Copper wire in a motor's stator slots must be kept off the steel, including at the sharp ends of the stack.

- Stack length: 69 mm
- Slot, measured from the motor axis: flat front at 55 mm, flat back at 75.2 mm; 13.4 mm wide at the front and 24.3 mm at the back; corners of 0.9 mm radius
- The wire enters through a 4 mm mouth in the middle of the front; after winding, an insulating wedge 7 mm wide closes the mouth from inside the slot
- Plastic end pieces offer a socket 3 mm deep at each end of the slot, 0.1 mm larger all round
- The copper starts 0.35 mm from the steel, and its enamel is 0.02 mm thick
- Amplifier supply 200 to 240 V; winding class F, 155 °C
- The winding is varnished afterwards
- 240,000 a year

Every tenth of a millimetre here is taken from the copper. I use a polyester film and fleece laminate of class F, 0.3 mm thick. With 0.02 mm of play at the steel, it takes 0.32 mm of the 0.33 mm that the enamelled wire leaves free.

The liner is one strip, cut on a steel-rule die and folded hot round a form of the slot. It covers the back, both flanks and the front lips, and is open only at the 4 mm mouth, where the wedge laps each lip by 1.5 mm. There is no seam beside the wire.

The stack's end edges are where insulation is most easily cut. The liner is therefore 74.4 mm long and stands 2.7 mm out of each end, inside the sockets. That leaves 0.3 mm at each socket's floor. With only 0.1 mm there, the liner would be 74.8 mm long, which is too much: a stack made up of whole 0.5 mm sheets can be 0.25 mm short, and the liner would then hold the end pieces 0.05 mm off the steel. At 74.4 mm it still has 0.35 mm to spare in all on such a stack.

CAD program (OpenSCAD, mm):

```openscad
// Slot liner. One folded strip, open only at the slot's mouth.

$fn = 96;

LAMINATION_T = 0.5;
LAMINATIONS = 138; // nominal: each stack is made up to its length, with a sheet more or less
STACK_L = LAMINATIONS * LAMINATION_T;
TEETH = 12;
TOOTH_W = 15.5;
// both are flat; from the axis
SLOT_LIP = 55;
SLOT_BACK = 75.2;
SLOT_MOUTH = 4;
SLOT_R = 0.9;
LINER_T = 0.3;
LINER_PLAY = 0.02;
LINER_LAP = 3; // depth of the socket in each plastic end piece
LINER_L = STACK_L + 2 * LINER_LAP - 0.6; // clears the sockets' floors on a stack that is 0.25 short

// The two corners at one side of a winding slot, which lies on the x axis between teeth with parallel flanks.
function slot_flank(inset = 0) =
    let (half_tooth = (TOOTH_W / 2 + inset) / cos(180 / TEETH))
    [for (x = [SLOT_LIP + inset, SLOT_BACK - inset]) [x, x * tan(180 / TEETH) - half_tooth]];

module slot_outline(inset = 0) {
    flank = slot_flank(inset);
    r = SLOT_R - inset;
    offset(r = r)
        offset(delta = -r)
            polygon([
                [flank[0][0], -flank[0][1]],
                [flank[1][0], -flank[1][1]],
                flank[1],
                flank[0]
            ]);
}

module slot_mouth() {
    translate([SLOT_LIP, 0])
        square([2 * SLOT_MOUTH, SLOT_MOUTH], center = true);
}

module liner() {
    linear_extrude(height = LINER_L, center = true)
        difference() {
            slot_outline(LINER_PLAY);
            slot_outline(LINER_PLAY + LINER_T);
            slot_mouth();
        }
}

liner();
```
